- Inner carrier of a tilting camera head: it joins lens, head shells and two pivots. 20,000 a year.
- Datum: tilt axis (x) at the head's middle; y along the lens, z up.
- Lens block: 42 mm wide from y = −34 to 30, then a barrel 38 mm across on to y = 54; underside z = −22.5, M3 threads there at (±14, ±14).
- Pivots: shoulders at x = ±32.5; M8 ends with flats 3.5 mm above and 3.1 mm below the axis, each taking a nut 13 mm across flats inside.
- During assembly the empty carrier must rest on two loose sleeves, 14 mm across, just outside those faces, until the pivots are pushed in.
- Head shells: M2.5 screws along y at x = ±25.2; their bosses end at y = ±51.
- A 2.5 mm cable leaves the −x pivot and runs rearward; it must be held near y = −19.
- A hand may twist the head with 3 N m about any axis.

A folded steel tray suits this: a floor under the lens, a cheek at each side, and four ears for the shell screws. I stamp it from 1.5 mm mild steel and zinc-plate it.

The cheeks run out to the ears as bands 14 mm high. A sideways twist of 3 N m puts 3,000/102/2 = 14.7 N on each band's end, 29 mm beyond the wider middle. Bending is 14.7 × 29/(14 × 1.5²/6) = 81 MPa. In 1 mm sheet it would be 183 MPa, above the 140 MPa at which this steel may yield.

The pivot holes have the same unequal flats with 0.04 mm of play, so each pivot fits one way. Drawn collars give the M2.5 threads 2.6 mm.

Two small pegs are half-sheared out of each cheek, above the hole. They sit on the sleeves and hold the carrier at the right height while the pivots go in. Paired slots at y = −19 take a cable tie; both cheeks have them.

The part in CadQuery (millimetres):

```python
"""Cradle."""

import math
import cadquery as cq

SHEET = 1.5
M3 = 3
M3_CLEAR = 3.4
M25 = 2.5
COLLAR_H = {M3: 1.3, M25: 1.1}  # drawn collars lengthen the threads in sheet
TIE_WEB = 3.4
TIE_SLOT = (3.5, 2.5)
PIVOT_THREAD = 8
PIVOT_FLATS, FLAT_PLAY = (3.5, -3.1), 0.04  # above and below the axis: unequal, so a pivot fits the cradle one way
SLEEVE_D = 14
CHEEK_X, CHEEK_H, CRADLE_FLOOR, EAR_Y, EAR_X, EAR_SCREW_X, CHEEK_TIE_Y = 31, 14, 44, 51, 20.8, 25.2, -19
REST_D = 2.5
REST_H = 0.8
REST_TURN = 60
LENS_H = 45
LENS_SCREWS = (14, 14)


def four(x, y):
    return [(x, y), (-x, y), (-x, -y), (x, -y)]


REST_PEGS = [(s * (SLEEVE_D + REST_D) / 2 * math.sin(math.radians(REST_TURN)), (SLEEVE_D + REST_D) / 2 * math.cos(math.radians(REST_TURN))) for s in (1, -1)]
CHEEK_OUT = CHEEK_X + SHEET
WIDTH = 2 * (CHEEK_OUT + 1)


def flatted(d, flats):
    """A circle with a flat at each of those heights, cut along x."""
    r = d / 2
    top, bottom = flats
    x_top, x_bottom = math.sqrt(r**2 - top**2), math.sqrt(r**2 - bottom**2)
    return (
        cq.Workplane("YZ")
        .moveTo(-x_top, top)
        .lineTo(x_top, top)
        .threePointArc((r, 0), (x_bottom, bottom))
        .lineTo(-x_bottom, bottom)
        .threePointArc((-r, 0), (-x_top, top))
        .close()
        .extrude(WIDTH / 2, both=True)
    )


def tie_slots():
    """For a cable that runs along y."""
    slot = cq.Workplane("XY").box(WIDTH, *TIE_SLOT).edges("|X").fillet(0.8)
    z = (TIE_WEB + TIE_SLOT[1]) / 2
    return slot.translate((0, 0, z)).union(slot.translate((0, 0, -z)))


def cheek_outline(reach):
    """A cheek of the cradle, in y and height from the tilt axis."""
    return (
        cq.Workplane("XY")
        .box(WIDTH, 2 * reach, CHEEK_H)
        .union(
            cq.Workplane("XY", origin=(0, 0, floor))
            .box(WIDTH, CRADLE_FLOOR, -floor, centered=(True, True, False))
        )
        .edges("|X")
        .edges(cq.selectors.BoxSelector((-1, -CRADLE_FLOOR, -CHEEK_H / 2 - 1), (1, CRADLE_FLOOR, -CHEEK_H / 2 + 1)))
        .fillet(3)
        .cut(flatted(PIVOT_THREAD + 0.1, [y + math.copysign(FLAT_PLAY, y) for y in PIVOT_FLATS]))
        .cut(tie_slots().translate((0, CHEEK_TIE_Y, 0)))
    )


def rest_pegs(x):
    """The pegs of both cheeks, standing outwards from x."""
    return (
        cq.Workplane("YZ", origin=(x, 0, 0))
        .pushPoints(REST_PEGS)
        .circle(REST_D / 2)
        .extrude(REST_H)
        .mirror("YZ", union=True)
    )


floor = -LENS_H / 2 - SHEET

# closed sheet channels with round corners
lens_channel = (
    cq.Workplane("XY", origin=(0, 0, floor))
    .box(2 * CHEEK_OUT, CRADLE_FLOOR + 10, 2 * LENS_H, centered=(True, True, False))
    .edges("|Y")
    .fillet(2 * SHEET)
    .faces("|Y")
    .shell(-SHEET)
)
ear_channel = (
    cq.Workplane("XY")
    .box(2 * CHEEK_OUT, 2 * EAR_Y, CHEEK_H)
    .edges("|Z")
    .fillet(2 * SHEET)
    .faces("|Z")
    .shell(-SHEET)
)

cradle = (
    lens_channel.union(ear_channel)
    # four ears remain of the end walls
    .cut(cq.Workplane("XY").box(2 * EAR_X, 2 * (EAR_Y + 1), CHEEK_H + 2))
    .intersect(cheek_outline(EAR_Y + 2))
    .edges("|Y")
    .filter(lambda e: abs(abs(e.Center().x) - EAR_X) < 0.01)
    .fillet(1)
)

cradle = cradle.cut(
    cq.Workplane("XY", origin=(0, 0, floor))
    .pushPoints(four(*LENS_SCREWS))
    .circle(M3_CLEAR / 2)
    .extrude(SHEET)
)

# drawn and tapped collars inside the ears
ear_screws = [(EAR_SCREW_X, 0), (-EAR_SCREW_X, 0)]
collars = (
    cq.Workplane("XZ", origin=(0, EAR_Y - SHEET, 0))
    .pushPoints(ear_screws)
    .circle((M25 + SHEET) / 2)
    .extrude(COLLAR_H[M25])
    .mirror("XZ", union=True)
)
cradle = cradle.union(collars).cut(
    cq.Workplane("XZ").pushPoints(ear_screws).circle(M25 / 2).extrude(EAR_Y + 1, both=True)
)

# half-sheared pegs rest on the sleeves while the pivots are pushed home
cradle = cradle.union(rest_pegs(CHEEK_OUT)).cut(rest_pegs(CHEEK_X))

result = cradle
```
